The battery of a small aircraft drops in from above and needs a floor. Datum: rotors' centre, nose +y.

- Pack: 50 mm wide, 150 long, 35 high, 575 g, centred at (0, −92.5) on a foam pad.
- Supports: four standoffs from the frame, with M3 threads in their lower ends at (±42, −40) and (±41.5, −124), all level.
- Straps: two, 20 mm wide and 1.2 thick, round pack and floor at y −73 and −140. They run close against the pack's sides.

The aircraft lands on gravel and stubble, and nothing may reach the pack from below. A 3 g landing presses the pack down with 17 N. We build 250 a year.

Stones and stubble decide the size: the floor has to cover the whole pack. It is 64 mm wide and 153 long, so it stands out 7 mm at each side and 1.5 mm at each end. I rout it from 2 mm phenolic laminate, which is light, does not conduct, and needs no tool of its own.

The standoffs lie outside the pack, so four ears reach out to them, 95 mm across in all, with wide roots. The rear end overhangs its standoffs by 45 mm. At 17 N over 150 mm it bends with 115 N·mm. Even less the strap slots the section is 57 mm wide, so the stress is about 3 MPa.

Four slots, 23.4 × 3.4 mm, are centred 25.6 mm from the middle, half a strap outside the pack. The straps therefore pull straight down its sides. Screw holes are 3.2 mm.

CAD program (CadQuery, mm):

```python
"""Battery tray. The bay's floor, which shields the whole underside of the pack."""

import math
import cadquery as cq

M3_CLEAR = 3.4
M3_CLOSE = 3.2  # close clearance in laminate and sheet
PLATE = 2
SPACER_D = 6
BAY_POST = (41.5, -124)
RECESS_REAR = -170
PACK = (50, 150, 35)
PACK_Y = RECESS_REAR + 2.5 + PACK[1] / 2  # well aft, against the gimbal's weight
BAY_L = PACK[1] + 3
BAY_FLOOR_W = 64
BAY_EAR = 5.5
STRAPS_Y, STRAP_W, STRAP = (-73, -140), 20, 1.2  # the front one also holds the pack's plug down
TUBE_D = 16
FRONT_PIVOT, FRONT_SWEEP = (106, 105), 20
REAR_PIVOT, REAR_SWEEP = (60, -26), -40
CLAMP_Y = 11  # clamp screws, from the tube's axis
HINGE_SCREWS_X = (-8, 14)
HINGE_EAR_R = 4
HINGE_HALF_W = CLAMP_Y + HINGE_EAR_R
OVERTRAVEL = 1.5  # degrees from the locked arm to its open stop, so that the pin always springs in first


def both_sides(points):
    return [(side * x, y) for x, y in points for side in (-1, 1)]


def mirrored(half):
    """A closed outline from its right half."""
    return half + [(-x, y) for x, y in reversed(half)]


def polar(centre, radius, angle):
    return centre[0] + radius * math.cos(math.radians(angle)), centre[1] + radius * math.sin(math.radians(angle))


def stop_posts():
    """The right-hand frame posts that stop the aircraft's folding arms. A standoff for the tray hangs below the third."""
    front_sweep, rear_sweep = FRONT_SWEEP + OVERTRAVEL, REAR_SWEEP + OVERTRAVEL
    front = polar(polar(FRONT_PIVOT, HINGE_SCREWS_X[1], front_sweep), HINGE_HALF_W + SPACER_D / 2, front_sweep + 90)
    touch = (TUBE_D + SPACER_D) / 2
    beside = polar(REAR_PIVOT, touch, rear_sweep + 90)
    along = (FRONT_PIVOT[0] - touch - beside[0]) / math.cos(math.radians(rear_sweep))
    folded = (REAR_PIVOT[0] - HINGE_HALF_W - SPACER_D / 2, REAR_PIVOT[1] - HINGE_SCREWS_X[1])
    return [front, polar(beside, along, rear_sweep), folded]


BAY_EARS = [stop_posts()[2], BAY_POST]
BAY_POSTS = both_sides(BAY_EARS)

edge = BAY_FLOOR_W / 2
ears = [corner for x, y in BAY_EARS
        for corner in ((edge, y + 2 * BAY_EAR), (x + BAY_EAR, y + BAY_EAR), (x + BAY_EAR, y - BAY_EAR), (edge, y - 2 * BAY_EAR))]
tray = (
    cq.Workplane("XY")
    .polyline(mirrored([(edge, PACK_Y + BAY_L / 2), *ears, (edge, PACK_Y - BAY_L / 2)]))
    .close()
    .extrude(PLATE)
    .edges("|Z exc (<Y or >Y)")
    .fillet(4)
    .edges("|Z and (<Y or >Y)")
    .fillet(6)
    .faces(">Z")
    .workplane(origin=(0, 0, 0))
    .pushPoints(both_sides([((PACK[0] + STRAP) / 2, y) for y in STRAPS_Y]))
    .slot2D(STRAP_W + M3_CLEAR, M3_CLEAR, 90)
    .cutThruAll()
    .pushPoints(BAY_POSTS)
    .hole(M3_CLOSE)
)

result = tray
```
